A guide roller keeps a pallet shuttle centred between its rails. This part carries the roller's pin on the end wall of the frame and lets the gauge be set by 3 mm either way.

Datum: the pin's axis, upright, and the part's underside. The wall's face is 18 behind the axis. It has two M8 threads, 50 apart, 10 above the underside; their screws have 20 mm captive washers. The pin has a 12 mm shoulder that runs through, with a nut on top; its shoulder ends 19.5 mm above the underside. The roller's middle is 12 below the underside and takes 0.86 kN, across the lane. An end panel stands 45 in front of the wall.

The yearly need is 1,200.

The side thrust acts along the direction of adjustment, so clamping friction must hold it. Two M8 screws at about 12 kN each, with friction of 0.15, hold 3.6 kN against 0.86. The thrust also acts 22 mm below the screws, which adds 0.86 x 22 / 50 = 0.38 kN up or down at each. Together with its 0.43 kN of side thrust, each screw's joint carries 0.57 kN of the 1.8 kN that it holds.

The block is cut by laser from 20 mm S235 plate, so its top nominally stands 0.5 mm above the pin's shoulder. But such plate may be 0.6 mm thin: the shoulder then stands 0.1 mm proud, and a nut straight on the block would stop on it and leave the block loose. A shim ring of 12 x 18 x 1 mm therefore goes under the nut. It fits over the shoulder and keeps the nut 0.9 mm clear of it even then, so the nut clamps the block. The 12 mm hole is then reamed, and the slots are milled with the block on edge.

Its flange is 76 mm long and 12 thick. The slots are 9 mm wide with 6 mm of travel. At either end of that travel the 20 mm washers still bear fully: the outer one just reaches the flange's end, and the inner one just reaches the boss. That sets both the 76 mm length and the boss's 24 mm width.

The boss is rounded about the pin and leaves 6 mm of steel round the hole. In all the block stands 30 mm out from the wall, well behind the panel.

The model, in CadQuery:

```python
"""Roller block. The pin is at the origin, the bulkhead toward +y; slots let the gauge be set."""

import cadquery as cq

PLATE = 10
SLAB = 20  # plate, which may be 19.4: a shim ring 12 x 18 x 1 under the pin's nut makes up for it
BULKHEAD_Y = 492
FRONT_Y = BULKHEAD_Y + PLATE
CLEAR = {3: 3.4, 4: 4.5, 5: 5.5, 6: 6.6, 8: 9, 10: 11, 12: 13.5}
ROLLER_BEARING = dict(d=12, D=28, B=8)  # 6001-2RS
GUIDE_ROLLER_Y = 520
ROLLER_BLOCK = dict(length=76, flange=12, boss=24, screws=50, travel=6)

b, back = ROLLER_BLOCK, GUIDE_ROLLER_Y - FRONT_Y
end, side, front = b["length"] / 2, b["boss"] / 2, back - b["flange"]

block = (
    cq.Workplane("XY")
    .moveTo(end, front)
    .lineTo(end, back)
    .lineTo(-end, back)
    .lineTo(-end, front)
    .lineTo(-side, front)
    .lineTo(-side, 0)
    .threePointArc((0, -side), (side, 0))
    .lineTo(side, front)
    .close()
    .moveTo(0, 0)
    .circle(ROLLER_BEARING["d"] / 2)
    .extrude(SLAB)
)

slots = (
    cq.Workplane("XZ", origin=(0, back, 0))
    .pushPoints([(s * b["screws"] / 2, SLAB / 2) for s in (-1, 1)])
    .slot2D(b["travel"] + CLEAR[8], CLEAR[8])
    .extrude(b["flange"])
)

result = block.cut(slots)
```
